All the radio gear of a small quadcopter goes into one carrier at the tail, which should lift out as a unit. Datum: body centre, y toward the tail, z from the clamp plate's top; the deck's underside is at z = 22 and the ground at z = -14. The clamp plate ends at y = 43.5; behind it the carrier may hang lower.

It locates on two hexagon standoffs, 5 mm across flats, at (±12.7, 39.5). It carries:
- a video unit of 32.5 x 30.5 x 14.5 mm, 28 g, 9 W, with M1.6 threads on a 25.5 mm square in one large face
- its 5.8 GHz antenna, on a bent 3.2 mm stem, to stand upright about half a wave (26 mm) behind the unit
- a receiver of 18 x 11 x 3.2 mm, taped on
- the receiver's soft dipole, 3.4 mm thick and 64 mm long, lying crosswise behind the metal

A plug of 15.8 x 8.2 mm must pass up through it near y = 39. Full thrust gives 100 m/s², so the video unit pulls with about 3 N. Build rate: 200 a year.

With loads of only 3 N, the shape follows the things it holds. Sintered PA12 makes sleeves, clamp and snap groove in one piece without tooling, and it does not screen the antennas.

Two sleeves of 6.2 mm bore slide over the standoffs. With the 1.5 mm roof they fill the 22 mm between plate and deck, so the pod is trapped without screws of its own. The receiver is taped under the roof. An opening 16.8 x 11.5 mm passes the plug.

The video unit stands on edge against a 2 mm back wall, through four 2.0 mm holes. An 18 x 18 mm window and open sides let its heat out.

A boom 12 mm wide runs back to y = 80. On top, a split socket grips the antenna stem when one screw draws its 1.2 mm slit shut. Below, the dipole snaps into a groove of 2.8 mm bore with a 2.2 mm mouth, 13.5 mm behind the video unit. The underside stays 3 mm above the ground.

CAD program (build123d, mm):

```python
"""Tail pod. Here z is measured from the ground, so the clamp plate's top is at z = 14."""

from build123d import *

CORNERS = {"front left": (-1, -1), "front right": (1, -1), "rear right": (1, 1), "rear left": (-1, 1)}
PLATE_T, ARM_T, POST_H = 2, 6, 22
ARM_Z = 6
ARM_TOP = ARM_Z + ARM_T
CLAMP_TOP = ARM_TOP + PLATE_T
DECK_Z = CLAMP_TOP + POST_H
FIT, GRIP = 0.2, 0.6  # a plastic piece's play a side, and how much closer it is where it grips something soft


def pair(x, y):
    return [(-x, y), (x, y)]


def four(x, y):
    return [(sx * x, sy * y) for sx, sy in CORNERS.values()]


TAIL_POSTS = pair(12.7, 39.5)
SLEEVE_D = 8.2
SLEEVE_BORE = 6.2
POD_SCREW_HOLE = 2.4
POD_PILOT = 1.7
TAIL_WALL, TAIL_Z, TAIL_BAND = 1.5, 3, 6.4  # the tail pod's wall and underside, and the height of its lower band
TAIL_ROOF = [(10, 21.5, 1), (11, 31, 3), (17, 35.5, 3), (23.2, 36, 1.5), (18.3, 56, 6), (14, 63, 2)]
TAIL_OPENING = (16.8, 33.5, 45)  # width, front y, rear y; the plug passes
TAIL_POST_Y, TAIL_BACK, TAIL_WINDOW = (44, 50), (30, 2), (18, 18)  # the side posts; the back wall's width and thickness, and its window
FEED_SLOT = (-6.6, 2)  # x, width; the dipole's feed lies in it
VIDEO_Y, VIDEO_Z, VIDEO_PITCH, VIDEO_SIZE = 59.5, 19, 25.5, (32.5, 30.5, 14.5)  # standard 25.5 mm video module, on edge against the back wall
VIDEO_BOLTS, VIDEO_HOLE = four(VIDEO_PITCH / 2, VIDEO_PITCH / 2), 2  # ISO 273 coarse for M1.6, as the wall is printed
BOOM_W, BOOM_END = 12, 80
DIPOLE_D = 3.4
DIPOLE_Y = 73
DIPOLE_Z = 5.7
ANTENNA_D = 3.2
ANTENNA_Y = 68
ANTENNA_Z = 12
SOCKET_D = 6.8
EAR_AT, EAR_W, EAR_TOP, EAR_BOTTOM, SOCKET_SLIT = (4.4, 77.5), 5, 3, 5.5, 1.2  # the socket's clamp, z from its axis
UP = (Align.CENTER, Align.CENTER, Align.MIN)


def rounded(corners):
    """A polygon through (x, y, radius) corners."""
    area = sum(a[0] * b[1] - a[1] * b[0] for a, b in zip(corners, corners[1:] + corners[:1]))
    with BuildSketch() as sketch:
        Polygon(*[c[:2] for c in (corners if area > 0 else corners[::-1])], align=None)
        for x, y, radius in corners:
            if radius:
                fillet(sketch.vertices().sort_by_distance((x, y, 0))[0], radius)
    return sketch.sketch


def about_y(side):
    """An outline from its right half."""
    return rounded(side + [(-x, y, r) for x, y, r in side[::-1] if x])


roof_z, band_top, inner, rear = DECK_Z - TAIL_WALL, TAIL_Z + TAIL_BAND, VIDEO_SIZE[0] / 2 + FIT, VIDEO_Y + TAIL_BACK[1]
front, (post_x, post_y) = TAIL_POST_Y[0], TAIL_POSTS[1]
socket = Location((0, ANTENNA_Y, ANTENNA_Z), (-90, 0, 0))
with BuildPart() as pod:
    with BuildSketch(Plane.XY.offset(roof_z)):
        add(about_y(TAIL_ROOF))
        with Locations((0, TAIL_OPENING[1])):
            RectangleRounded(TAIL_OPENING[0], TAIL_OPENING[2] - TAIL_OPENING[1], 2, align=(Align.CENTER, Align.MIN), mode=Mode.SUBTRACT)
        with Locations((FEED_SLOT[0], post_y)):
            Rectangle(FEED_SLOT[1], rear, align=(Align.CENTER, Align.MIN), mode=Mode.SUBTRACT)
    extrude(amount=TAIL_WALL)
    with BuildSketch(Plane.XY.offset(TAIL_Z)):  # lower band and boom
        add(about_y([(inner + TAIL_WALL, front, 0), (inner + TAIL_WALL, rear, 2), (BOOM_W / 2, rear, 2), (BOOM_W / 2, BOOM_END, 0)]))
        add(about_y([(inner, front, 0), (inner, VIDEO_Y, 0)]), mode=Mode.SUBTRACT)
        add(about_y([(BOOM_W / 2 - TAIL_WALL, rear, 1), (BOOM_W / 2 - TAIL_WALL, BOOM_END, 0)]), mode=Mode.SUBTRACT)
    extrude(amount=TAIL_BAND)
    with BuildSketch(Plane.XY.offset(band_top)):  # side posts and back wall
        with Locations(*pair(inner + TAIL_WALL / 2, front)):
            Rectangle(TAIL_WALL, TAIL_POST_Y[1] - front, align=(Align.CENTER, Align.MIN))
        with Locations((0, VIDEO_Y)):
            Rectangle(*TAIL_BACK, align=(Align.CENTER, Align.MIN))
    extrude(amount=roof_z - band_top)
    with BuildSketch(Plane.XY.offset(CLAMP_TOP)):  # sleeves, each with a web to its side post
        with Locations(*TAIL_POSTS):
            Circle(SLEEVE_D / 2)
        for s in (-1, 1):
            a, b = Vector(s * (post_x + SLEEVE_BORE / 2), post_y), Vector(s * (inner + TAIL_WALL / 2), front)
            SlotCenterPoint((a + b) / 2, b, TAIL_WALL - 0.1)
    extrude(amount=roof_z - CLAMP_TOP)
    with Locations(*TAIL_POSTS):
        Hole(SLEEVE_BORE / 2)
    with BuildSketch(Plane.XZ.offset(-VIDEO_Y)):  # cooling window, and the module's screws
        with Locations((0, VIDEO_Z)):
            RectangleRounded(*TAIL_WINDOW, 3)
            with Locations(*VIDEO_BOLTS):
                Circle(VIDEO_HOLE / 2)
    extrude(amount=-TAIL_BACK[1], mode=Mode.SUBTRACT)
    with Locations((0, ANTENNA_Y, band_top)):
        Box(BOOM_W, BOOM_END - ANTENNA_Y, TAIL_WALL, align=(Align.CENTER, Align.MIN, Align.MAX))
    with BuildSketch(Plane.XY.offset(ANTENNA_Z - EAR_BOTTOM)):
        SlotCenterPoint((EAR_AT[0] * 3 / 4, EAR_AT[1]), EAR_AT, EAR_W)
    extrude(amount=EAR_BOTTOM + EAR_TOP)
    with Locations(socket):
        Cylinder(SOCKET_D / 2, BOOM_END - ANTENNA_Y, align=UP)
        Cylinder(ANTENNA_D / 2 + FIT / 2, BOOM_END, align=UP, mode=Mode.SUBTRACT)
        Box(BOOM_W, SOCKET_SLIT, BOOM_END, align=(Align.MIN, Align.CENTER, Align.MIN), mode=Mode.SUBTRACT)  # a screw draws the slit shut
    with Locations((*EAR_AT, ANTENNA_Z + EAR_TOP)):
        CounterBoreHole(POD_PILOT / 2, POD_SCREW_HOLE / 2, EAR_TOP, EAR_TOP + EAR_BOTTOM)
    with BuildSketch(Plane.YZ):  # the soft dipole snaps in from below
        with Locations((DIPOLE_Y, DIPOLE_Z)):
            Circle((DIPOLE_D - GRIP) / 2)
            Rectangle(DIPOLE_D - 2 * GRIP, DIPOLE_Z, align=(Align.CENTER, Align.MAX))
    extrude(amount=BOOM_W, both=True, mode=Mode.SUBTRACT)

result = pod.part
```
